A generator cabinet has an equipment shelf halfway up. One rail along each side carries it and also gives the side cover its middle fixing.

Datum: x = 0 on the cabinet's centre plane, y = 0 at mid-depth, z = 0 at the shelf's underside.
- The frame's outer side plane is x = 103.8. The end panels have flanges in this plane, with 428 mm clear between them; the rail joins them flush.
- The shelf lies on the rail. M4 screws come from above at x = 90, y = ±162.
- The side cover lies against x = 103.8. M4 screws come from outside at y = ±186, z = -15.
- Nobody can hold a nut behind either screw.
- Shelf and equipment weigh 4 kg, shared by two rails.
- Indoor air, -10 to 50 °C.
- 1,000 a year; one shape must serve both sides.

Two faces at right angles are wanted, one under the shelf and one behind the cover, so the rail is an angle with a single fold. It is laser cut from 1.21 mm DC01, welded between the end flanges at its full 428 mm, and powder coated with the frame.

The top leg is 24 mm wide and the side leg 25 mm high. Each screw line then keeps about 7 mm of metal between its hole and the free edge.

The 5.4 mm holes take M4 clinch nuts, pressed in before welding, so every screw is driven from one side.

Strength isn't critical. Even with 20 N at mid-span, the side leg alone sees 20 × 428/4 / (1.21 × 25²/6) = 17 MPa.

The holes lie symmetrically about mid-length, so the same rail turned round fits the other side.

The model, in FreeCAD:

```python
"""Shelf rail. Heights count from the ground under the cabinet, so the shelf's underside, the brief's z = 0, lies at z = 230."""

import math

import FreeCAD as App
import Part
from FreeCAD import Vector

RIGHT = Vector(1, 0, 0)
UP = Vector(0, 0, 1)
SIDES = (1, -1)
CLINCH_HOLE = {3: 4.2, 4: 5.4}
WIDTH = 210
DEPTH = 460
SHEET = 1.21
BEND_R = 2
FLANGE = 16
FRAME_X = WIDTH / 2 - SHEET
RAIL_L = DEPTH - 2 * FLANGE
SHELF_RAIL_W, SHELF_RAIL_H = 24, 25
COVER_SCREW_PITCH = 124
MIDDLE_SCREW_Z = 215
SCREW_ROW = [(k - 1.5) * COVER_SCREW_PITCH for k in range(4)]
SCREW_PAIR = SCREW_ROW[::3]
SHELF_Z = 230
SHELF_SCREW_X, SHELF_SCREW_PITCH = 90, 324


def bend(centre, radius):
    """The quarter arc of a bend, from its +x side to its +z side."""
    middle = Vector(math.cos(math.pi / 4), 0, math.sin(math.pi / 4))
    return Part.Arc(centre + RIGHT * radius, centre + middle * radius, centre + UP * radius).toShape()


def hole(origin, way, diameter):
    """A cutter through the sheet whose outer face is at origin and looks along way."""
    return Part.makeCylinder(diameter / 2, 3 * SHEET, origin - way * (2 * SHEET), way)


# The section of the folded sheet
y = -RAIL_L / 2
low = SHELF_Z - SHELF_RAIL_H
left = FRAME_X - SHELF_RAIL_W
outer_r = BEND_R + SHEET
centre = Vector(FRAME_X - outer_r, y, SHELF_Z - outer_r)

section = Part.Wire([
    Part.makeLine(Vector(FRAME_X, y, low), centre + RIGHT * outer_r),
    bend(centre, outer_r),
    Part.makeLine(centre + UP * outer_r, Vector(left, y, SHELF_Z)),
    Part.makeLine(Vector(left, y, SHELF_Z), Vector(left, y, SHELF_Z - SHEET)),
    Part.makeLine(Vector(left, y, SHELF_Z - SHEET), centre + UP * BEND_R),
    bend(centre, BEND_R),
    Part.makeLine(centre + RIGHT * BEND_R, Vector(FRAME_X - SHEET, y, low)),
    Part.makeLine(Vector(FRAME_X - SHEET, y, low), Vector(FRAME_X, y, low)),
])
rail = Part.Face(section).extrude(Vector(0, RAIL_L, 0))

holes = [hole(Vector(FRAME_X, y, MIDDLE_SCREW_Z), RIGHT, CLINCH_HOLE[4]) for y in SCREW_PAIR]
holes += [hole(Vector(SHELF_SCREW_X, s * SHELF_SCREW_PITCH / 2, SHELF_Z), UP, CLINCH_HOLE[4]) for s in SIDES]
rail = rail.cut(holes)

result = rail
Part.show(result)
```
